This lid closes the scooter's battery and slides up into a flooded bay, at up to 0.40 MPa. Datum: the pack's middle at the case's rim; heights upward.

- Case: 84 by 114 outside, from 56 forward to 58 rearward, wall 2.8.
- Bay: 76.0 by 83.8, corners 10.4, from 2.3 to 55.8 up, closing 0.55 degrees a side.
- Socket, 16 forward: bore 22.4 to 22.6, mouth 58.7 up, roof 68.7. Two 4 mm pins, 4.6 to each side, enter contacts 5.5 by 15.5 that no coin may touch. Two 20 x 1.5 O-rings keep them dry.
- Cell frame: 69.6 by 77.4, top 49.6 up, loaded only between cells. It dams resin poured into the upturned lid, which fills the room round the cells down to 1.0 up and backs the lid's walls.
- Cells: 14, upright, 18.4 across, in four columns 16.6 apart that run fore and aft, of 4, 3, 4 and 3 from +x. In each column they stand 19.2 apart, centred on the pack's middle.
- In the top: a relief valve with a 7 mm neck, and a 6 mm vent patch.
- Latches: 28 wide, 39 from the middle, 17.5 behind it.

20,000 a year.

A tower 75.2 by 83 fills the bay with 0.4 play a side and the bay's own draft. Its 3 mm roof, clamped over 66 by 74, would see 0.35 × 0.40 × (66/3)² = 68 MPa, over the 55 MPa yield of PC-ABS. Nine ribs therefore carry the load to the cell frame, between the cells. A ledge round the inside takes the frame's rim, which is sealed there against the resin.

The contact boss is 22.2 across. Each contact ends 1.5 deep, under a shoulder with a 4.4 hole, out of a coin's reach. Grooves 20.3 across squeeze the O-rings by about a quarter. A mould seam across a groove would leak, so the boss is moulded over size, and lands and grooves are milled in one set-up.

Short pipes round the valve's and the vent's holes keep weeping resin out. A lip 3 deep is glued into the case. The brim is notched and funnelled to lead the latches in.

The part in CadQuery (millimetres):

```python
"""Battery lid. Forward is -y, and the brief's datum, the case's rim, lies at z = 56.2."""

import math
import cadquery as cq

UP = (0, 0, 1)
DOWN = (0, 0, -1)
DRAFT = 0.7
PIN_DRAFT = 0.5
RIB_DRAFT = 0.55
SLOPE = math.tan(math.radians(DRAFT))
CREST_Y = 30
GLUE_GAP = 0.1
FOOT_Z = 25
MOUTH_Z = 59
POD_FOOT = (39.8, 39, -41, -51, 11, 53)
POD_MOUTH = (42, 41.1, -46, -56, 10, 56)
BAY = (37.6, 41.5)
BAY_R = 10
LATCH_Y = 17.5
LATCH_W = 28
LEDGE_Z = 35.6
RIM_Z = 56.2
PACK_TOP = 114
CELL_Z = 39.4
CELL_PITCH = 19.2
CELL_L = 65
CELL_ROW, CELL_TOP = CELL_PITCH * math.sin(math.radians(60)), CELL_Z + CELL_L
COLUMNS = [(1.5 - column) * CELL_ROW for column in range(4)]
FRAME_LIP = 1.4
FRAME_TOP = CELL_TOP + FRAME_LIP
ROOF_RIBS = [(COLUMNS[column], k * CELL_PITCH) for column, rows in (
    (0, (-1, 0, 1)), (1, (-1.5, 0.5, 1.5)), (2, (0,)), (3, (-0.5, 0.5))) for k in rows]
RIB = (13.4, 2)
BOSS_Y, BOSS_D, BOSS_H, CONTACT_X, ORING_Z = -16, 22.2, 10, 4.6, (4, 7.2)  # off centre, so that the pack goes in one way only
CASE_WALL = 2.8
BRIM_Z = MOUTH_Z - 0.5
LAP = 3
CONTACT_D = 5.5
CONTACT_SUNK = 1.5
BOSS_POCKET = 6
VENT_PATCH = (6, 0.3)
ROOF_T = 3
VALVE_AT = (-8, 19)
VALVE_D = 7
DAM_W = 1.8
STAND_PIPE = 3.4
PIPE_WALL = 1.1
VENT_BORE = 4.4
ORING_SEAT, ORING_W, BOSS_STOCK, BOSS_FOOT = 20.3, 2.1, 0.4, 0.4  # the grooves mate with 20 x 1.5 O-rings; the boss is cut down to its foot


def curve(points):
    """A smooth cubic that the points guide; it starts and ends on the first and the last."""
    spans = len(points) - 3
    through = [points[0]]
    for k in range(1, spans):
        a, b, c = points[k:k + 3]
        low, high = max(k - 2, 0), min(k + 2, spans)
        before = a + (b - a) * ((k - low) / (k + 1 - low))
        after = b + (c - b) * (1 / (high - k + 1))
        through.append((before + after) * 0.5)
    through.append(points[-1])
    tangents = [(points[1] - points[0]) * 3, (points[-1] - points[-2]) * 3]
    return cq.Edge.makeSpline(through, tangents=tangents, parameters=[float(k) for k in range(spans + 1)], scale=False)


def both(half):
    return [(-p[0], *p[1:]) for p in half[:0:-1]] + list(half)


def inset(points, by):
    """An open polygon, moved to its right."""
    ways = [cq.Vector(b[0] - a[0], b[1] - a[1], 0).normalized() for a, b in zip(points, points[1:])]
    mitres = [(a + b) * (by / (1 + a.dot(b))) for a, b in zip(ways[:1] + ways, ways + ways[-1:])]
    return [(p[0] + m.y, p[1] - m.x) for p, m in zip(points, mitres)]


def lofted(lower, upper):
    return cq.Workplane(obj=cq.Solid.makeLoft([lower, upper], True))


def post(at, d, length, way=UP, draft=DRAFT):
    """A boss or a core pin: d across at its root, and drafted."""
    tip = d / 2 - length * math.tan(math.radians(draft))
    return cq.Workplane(obj=cq.Solid.makeCone(d / 2, tip, length, cq.Vector(*at), cq.Vector(*way)))


def block(at, width, depth, height, r=0, draft=DRAFT):
    """A rib, pad or pocket that stands on at (hangs, if height is negative), and is drafted."""
    outline = cq.Sketch().rect(width, depth)
    if r:
        outline = outline.vertices().fillet(r)
    plane = cq.Plane(at, (1, 0, 0), (0, 0, math.copysign(1, height)))
    return cq.Workplane(plane).placeSketch(outline).extrude(abs(height), taper=draft)


def pair(body):
    return body.mirror("YZ", union=True)


def pod_loop(row, z, wall=0):
    side, corner_x, corner_y, front, bend, rear = row
    shoulder = side - (CREST_Y - corner_y) * SLOPE
    flank = lambda y: corner_x + (shoulder - corner_x) * min(1, 2 * (y - corner_y) / (CREST_Y - corner_y)) + (y - corner_y) * SLOPE
    fore = [(0, front), (corner_x * 0.3, front), (corner_x - bend, corner_y - bend * 0.45), (corner_x, corner_y),
            *((flank(y), y) for y in (corner_y + bend, (corner_y + CREST_Y) / 2, CREST_Y - 12)), (side, CREST_Y)]
    aft = [(0, rear + 2), (side * 0.35, rear + 2), (side - 13, rear + 0.7),
           *((side - (y - CREST_Y) * SLOPE, y) for y in (rear, rear - 13, CREST_Y + 5, CREST_Y))]
    lines = inset(both(fore), -wall), inset(both(aft), wall)[::-1]
    for line in lines:
        line[0], line[-1] = (math.copysign(side - wall, line[0][0]), CREST_Y), (math.copysign(side - wall, line[-1][0]), CREST_Y)
    return cq.Wire.assembleEdges([curve([cq.Vector(x, y, z) for x, y in line]) for line in lines])


def recess_x(z):
    """The floor of the recess that a latch lies in, on the battery's side."""
    return 38.2 + (z - LEDGE_Z) * 0.035


def pack_skin(wall=0):
    return lofted(pod_loop(POD_FOOT, FOOT_Z + 12, wall), pod_loop(POD_MOUTH, MOUTH_Z, wall))


def latch_level(x0, x1, half, z):
    return cq.Wire.makePolygon([cq.Vector(x0, LATCH_Y - half, z), cq.Vector(x1, LATCH_Y - half, z),
                                cq.Vector(x1, LATCH_Y + half, z), cq.Vector(x0, LATCH_Y + half, z)], close=True)


def latch_recess():
    half, low, high = LATCH_W / 2 + 0.3, recess_x(20), recess_x(62)
    return lofted(latch_level(low, low + 8, half + 0.5, 20), latch_level(high, high + 8, half, 62))


def recess_backing(more=0):
    """Carries the case's wall round a latch's recess."""
    return block((39.9, LATCH_Y, FOOT_Z), 8 + 2 * more, LATCH_W + 7 + 2 * more, BRIM_Z - FOOT_Z, draft=1.5)


def latch_funnel():
    # Leads the latch's nose into its recess and lifts the hook onto the brim
    x, half = recess_x(BRIM_Z), LATCH_W / 2 + 0.3
    return lofted(latch_level(x + 0.1, 46, half - 0.1, RIM_Z + 0.3), latch_level(x - 0.7, 46, half + 1.1, BRIM_Z + 0.2))


def lid_room(top, inward=0):
    foot = RIM_Z - LAP - 0.5
    return block((0, 0, foot), 2 * (BAY[0] - inward) - 4.3, 2 * (BAY[1] - inward) - 4.3, top - foot, BAY_R - 2 - inward, RIB_DRAFT)


def make_revolved(profile, x=0):
    """A profile turned about the upright axis at x, in the boss's middle plane."""
    return cq.Workplane("XZ", origin=(x, BOSS_Y, 0)).polyline(profile).close().revolve(360, (0, 0), (0, 1))


def lid_moulding():
    """The lid with its contact boss still plain and over size."""
    top, ceiling, stock, vent = PACK_TOP + BOSS_H, PACK_TOP - ROOF_T, BOSS_D / 2 + BOSS_STOCK, (0, BOSS_Y + BOSS_POCKET)
    # The lip is glued into the case all round, and steps in behind the latches' recesses
    lip = pack_skin(CASE_WALL + GLUE_GAP).intersect(block((0, 0, RIM_Z - LAP), 120, 150, LAP, draft=0)).cut(pair(recess_backing(GLUE_GAP)))
    inside = lofted(pod_loop(POD_MOUTH, RIM_Z - LAP - 0.1, 5.2), pod_loop(POD_MOUTH, RIM_Z + 0.1, 5.3)).cut(pair(recess_backing(1.9)))
    tower = block((0, 0, BRIM_Z), 2 * BAY[0], 2 * BAY[1], PACK_TOP - BRIM_Z, BAY_R, RIB_DRAFT).faces(">Z").edges().fillet(3)
    lid = (
        pack_skin()
        .intersect(block((0, 0, RIM_Z), 120, 150, BRIM_Z - RIM_Z, draft=0))
        .union(lip.cut(inside))
        .cut(pair(latch_recess()))
        .cut(pair(latch_funnel()))
        .union(tower)
    )
    # The upper cell frame's rim is sealed to this ledge all round, which dams the resin
    lid = lid.cut(lid_room(FRAME_TOP + GLUE_GAP)).cut(lid_room(ceiling, DAM_W))
    # Ribs that lead the water's load through the upper cell frame into the resin; none touches a cell or a strip
    for x, y in ROOF_RIBS:
        lid = lid.union(block((x, y, ceiling + 1), *RIB, FRAME_TOP + 0.1 - ceiling - 1))
    # Stand-pipes keep the inlets of valve and vent clear of any resin that weeps onto the ceiling while the lid lies upturned
    for at, d in ((VALVE_AT, VALVE_D), (vent, VENT_BORE)):
        lid = lid.union(post((*at, ceiling), d + 2 * PIPE_WALL, STAND_PIPE, DOWN))
    lid = lid.cut(post((*VALVE_AT, PACK_TOP), VALVE_D + GLUE_GAP, ROOF_T + STAND_PIPE, DOWN, PIN_DRAFT))
    # The contact boss
    lid = lid.union(make_revolved([(0, PACK_TOP - 1), (stock + 0.15, PACK_TOP - 1), (stock, top - 2.1), (stock - 1.2, top), (0, top)]))
    # Each contact ends under a shoulder, out of a coin's reach; a narrow key's tip can still touch one
    bore = make_revolved([(0, ceiling - 0.5), (3.7, ceiling - 0.5), (CONTACT_D / 2 + 0.15, ceiling + 0.9), (CONTACT_D / 2 + 0.04, top - CONTACT_SUNK),
                          (2.2, top - CONTACT_SUNK), (2.2, top - 0.6), (2.7, top), (0, top)], CONTACT_X)
    lid = (
        lid.cut(pair(bore))
        .cut(block((0, BOSS_Y - BOSS_POCKET, ceiling), 9, VENT_BORE, top - 2.4 - ceiling, 2))
        .cut(pair(post((4.6, vent[1], ceiling), 2.4, top - 3 - ceiling, draft=PIN_DRAFT)))
        .cut(post((*vent, ceiling - STAND_PIPE), VENT_BORE, top - 2.4 - ceiling + STAND_PIPE))
    )
    # Under its patch, this hole lets in the air that the boss traps in the socket
    return (
        lid.copyWorkplane(cq.Workplane("XY", origin=(0, 0, top)))
        .pushPoints([vent])
        .cboreHole(1.5, VENT_PATCH[0] + 0.4, VENT_PATCH[1], 3)
    )


# The boss's lands and both O-ring grooves are cut in one set-up, so that no seam of the mould crosses a seat
lands = (
    cq.Workplane("XZ", origin=(0, BOSS_Y, 0))
    .moveTo(BOSS_D / 2, PACK_TOP + BOSS_FOOT)
    .rect(2, BOSS_H, centered=False)
    .revolve(360, (0, 0), (0, 1))
)
grooves = (
    cq.Workplane("XZ", origin=(0, BOSS_Y, 0))
    .pushPoints([(ORING_SEAT / 2, PACK_TOP + z) for z in ORING_Z])
    .rect(2, ORING_W, centered=(False, True))
    .revolve(360, (0, 0), (0, 1))
)

result = lid_moulding().cut(lands).cut(grooves)
```
